A screw feeder is filled by hand through an opening in its 1.2 mm steel roof. Design the frame around that opening, which carries the lid. Take the middle of the opening as datum, y toward the hinges.

- Roof: opening 108 x 68 mm, corners R4; 2.9 mm holes at x = ±65, y = -46 and +51, through which 2.2 mm tapping screws, 6.5 mm long, come up from inside. The roof is flat for 98 mm each way in y and 120 in x.
- Lid: a 116 x 76 x 4 mm pane, corners R3, centred on the opening, flush with the frame when shut.
- Two butt hinges, leaves 0.9 mm thick, lie on top with their pins at y = 38.25. Their holes on the frame's side are 2.9 mm, at x = ±32 and ±50, y = 46.75.

Hands and handfuls of screws pass over it many times a shift. Quantity: 400 a year.

Hands and steel screws rub over this rim, so I want a tough plastic that has no paint to lose: black acetal. The outline and opening are laser cut from 8 mm sheet, then one milling set-up makes the rebate and a 1 mm chamfer on the upper edges.

The rebate is 117 x 77 mm and 4 mm deep. It leaves 0.5 mm round the pane and puts it flush. The pane rests on a ledge about 4 mm wide.

Eight millimetres of height leaves 4 mm under the pane and enough depth for threads. The hinge holes are tapped M2.5 right through. The roof's screws enter 5.3 mm into blind 1.75 mm holes, 6.3 mm deep, so nothing shows on top. The frame measures 142 x 113 mm. Its rim is 20.5 mm wide at the hinge side, where the leaves lie, and 15.5 mm at the front.

CAD program (build123d, mm):

```python
"""Lid frame. The middle of the opening lies at x = 0, y = 271; z = 0 is the underside, which lies on the roof."""

from collections import namedtuple
from build123d import *

G18 = 9.73
G18_PITCH = 0.907
FRAME_W, FRAME_Y0, FRAME_Y1, FRAME_H, FRAME_EDGE = 142, 217, 330, 8, 1
LID_W, LID_Y0, LID_Y1, LID_T, LID_PLAY, LID_LEDGE = 116, 233, 309, 4, 0.5, 4
FRAME_SCREWS = [(x, y) for x in (-65, 65) for y in (FRAME_Y0 + 8, FRAME_Y1 - 8)]
HINGE_X, HINGE_Y = (-41, 41), LID_Y1 + LID_PLAY / 2
HINGE_HOLE_OUT = 8.5
HINGE_HOLE_ALONG = 9
LEAD_IN = 0.3
UP = (0, 0, 1)
DOWN = (0, 0, -1)
RIGHT = (1, 0, 0)
BACK = (0, 1, 0)
PITCH = {2: 0.4, 2.5: 0.45, 3: 0.5, 4: 0.7, 5: 0.8, 6: 1, 12: 1.5, G18: G18_PITCH}
TAP_DRILL = {2: 1.6, 2.5: 2.05, 3: 2.5, 4: 3.3, 5: 4.2, 6: 5, 12: 10.5, G18: 8.8}
SINK_D = 8.7  # mouth of a countersunk hole; this part has none
Bore = namedtuple("Bore", "kind d at along depth blind lead", defaults=[False, LEAD_IN])  # kind: drill, flat, ream, seat (flat and reamed), tap, or sink (for a countersunk screw M3)


def at(point, z=UP, x=None):
    """A place with its z and x axes."""
    return Location(Plane(tuple(point), x_dir=tuple(x or (BACK if abs(Vector(z).X) > 0.9 else RIGHT)), z_dir=tuple(z)))


def outline(points, plane=Plane.XY):
    with BuildSketch(plane) as sketch:
        with BuildLine():
            Polyline(*points, close=True)
        make_face()
    return sketch.sketch


def turned(profile, place=Location(), mode=Mode.ADD):
    """Revolves a closed profile of (radius, z)."""
    frame = Plane(place)
    revolve(outline(profile, Plane(frame.origin, x_dir=frame.x_dir, z_dir=-frame.y_dir)), Axis(frame.origin, frame.z_dir), mode=mode)


def drilled_depth(hole):
    """A blind hole is drilled three pitches past its thread, or 1 past the reamer."""
    return hole.depth + hole.blind * {"tap": 3 * PITCH.get(hole.d, 1), "ream": 1}.get(hole.kind, 0)


def drill_size(hole):
    return TAP_DRILL[hole.d] if hole.kind == "tap" else round(hole.d - 0.2, 1) if hole.kind in ("ream", "seat") else hole.d


def mouth_size(hole):
    return {"sink": SINK_D, "ream": hole.d + 2 * hole.lead, "seat": hole.d + 2 * hole.lead}.get(hole.kind, hole.d)


def bore(holes):
    """Cuts a table of holes; blind ones end in the drill's point."""
    for hole in holes:
        r, core, deep = hole.d / 2, drill_size(hole) / 2, drilled_depth(hole)
        point = [(core, hole.depth), (core, deep)] * (deep > hole.depth) + [(0, deep + core * 0.6)] if hole.blind and hole.kind not in ("flat", "seat") else [(0, hole.depth)]
        wide = mouth_size(hole) / 2
        mouth = [(wide, 0), (r, wide - r)] if wide > r else [(r, 0)]
        turned([(0, 0), *mouth, (r, hole.depth), *point], at(hole.at, hole.along), Mode.SUBTRACT)


def through(kind, d, places, thickness):
    return [Bore(kind, d, (x, y, thickness), DOWN, thickness) for x, y in places]


FILL_AT, FILL_SIZE = (0, (LID_Y0 + LID_Y1) / 2), (LID_W - 2 * LID_LEDGE, LID_Y1 - LID_Y0 - 2 * LID_LEDGE)


def hinge_holes(side):
    return [(x + k * HINGE_HOLE_ALONG, HINGE_Y + side * HINGE_HOLE_OUT) for x in HINGE_X for k in (-1, 1)]


FRAME_HOLES = [*through("tap", 2.5, hinge_holes(1), FRAME_H), *[Bore("drill", 1.75, (x, y, 0), UP, 6.3, True) for x, y in FRAME_SCREWS]]
holes = FRAME_HOLES

with BuildPart() as frame:
    with BuildSketch():
        with Locations((0, (FRAME_Y0 + FRAME_Y1) / 2)):
            RectangleRounded(FRAME_W, FRAME_Y1 - FRAME_Y0, 3)
        with Locations(FILL_AT):
            RectangleRounded(*FILL_SIZE, 4, mode=Mode.SUBTRACT)
    extrude(amount=FRAME_H)
    with BuildSketch(Plane.XY.offset(FRAME_H)):
        with Locations(FILL_AT):
            RectangleRounded(LID_W + 2 * LID_PLAY, LID_Y1 - LID_Y0 + 2 * LID_PLAY, 3.5)
    extrude(amount=-LID_T, mode=Mode.SUBTRACT)
    chamfer(frame.edges().group_by(Axis.Z)[-1], FRAME_EDGE)
    bore(holes)

result = frame.part
```
